- Carries and guides the lower run of a cable drag chain on the floor rail of a welding station. Two identical lengths, laid end to end, make up the run. They are welded to the ties under them and to each other.
- Datum: the middle of the cross tie that holds the chain's fixed end. Further ties follow at 975 and 1,950 mm. All are 150 mm wide with flush tops.
- The run starts at the first tie and reaches at least 2.3 m from it. It leaves the rail through an opening 190 mm wide.
- Chain: 70 mm high, 153 mm wide over its pins, which stick out at mid-height.
- The chain's end bracket is held down to the first tie by two M6 screws, 90 mm apart across the run.
- The chain is laid down and lifted at up to 0.19 m/s, in grinding dust.
- 24 a year.

The chain needs a smooth floor and something to keep it from wandering, so the tray is a plain channel. It is laser-cut from 2 mm DC01 and bent twice.

It measures 180 mm outside and passes the 190 mm opening. The 176 mm inside leaves 11.5 mm on each side of the pins. The walls are 45 mm high. The pins' centres lie 37 mm above the underside, so most of each pin's end meets a wall.

Each length is 1,240 mm. The first one spans two ties, and the second carries on from its end over the third. The second's middle lies 72.5 mm short of that tie's edge, so it would tip if it lay loose. It is welded to the tie and, from outside to keep the floor smooth, to the end of the first.

Two 6.6 mm holes, 90 mm apart and 57.5 mm from one end, let the bracket's screws through to the first tie. The second length has them too and doesn't use them, which keeps it to one part.

The part in FreeCAD (millimetres):

```python
"""Chain tray: x runs across, y up and z along the run.

The origin is on the underside, at the middle of the length. In the first length that is 562.5 beyond the middle of the first tie.
TIE_X and TRAY_X, where the ties lie and the run starts, count from the rail's end.
"""

import FreeCAD as App
import Part
from FreeCAD import Vector

SHEET = 2
CLEARANCE = {3: 3.4, 4: 4.5, 5: 5.5, 6: 6.6, 8: 9, 10: 11, 12: 13.5, 16: 17.5, 20: 22, 24: 25}
RAIL_L = 5600
TIE_PITCH = 975
TIE_X = [RAIL_L / 2 + TIE_PITCH * (k - 2.5) for k in range(6)]
TRAY_W, TRAY_H, TRAY_L, TRAY_X = 180, 45, 1240, 3230
Y = Vector(0, 1, 0)


def bend_radius(thickness):
    return 1.5 * thickness


def rounded_block(width, y0, y1, radius):
    """A block as long as the tray, with its two long bottom edges rounded."""
    block = Part.makeBox(width, y1 - y0, TRAY_L, Vector(-width / 2, y0, -TRAY_L / 2))
    edges = [e for e in block.Edges if abs(e.Length - TRAY_L) < 1e-6 and abs(e.CenterOfMass.y - y0) < 1e-6]
    return block.makeFillet(radius, edges)


CHAIN_SCREW_Y = (-45, 45)
TRAY_HOLES = [Vector(y, SHEET, TIE_X[3] - TRAY_X - TRAY_L / 2) for y in CHAIN_SCREW_Y]

outside = rounded_block(TRAY_W, 0, TRAY_H, bend_radius(SHEET) + SHEET)
inside = rounded_block(TRAY_W - 2 * SHEET, SHEET, TRAY_H + 10, bend_radius(SHEET))
tray = outside.cut(inside)

for p in TRAY_HOLES:
    tray = tray.cut(Part.makeCylinder(CLEARANCE[6] / 2, SHEET + 2, p + Y, -Y))

result = tray.removeSplitter()
Part.show(result)
```
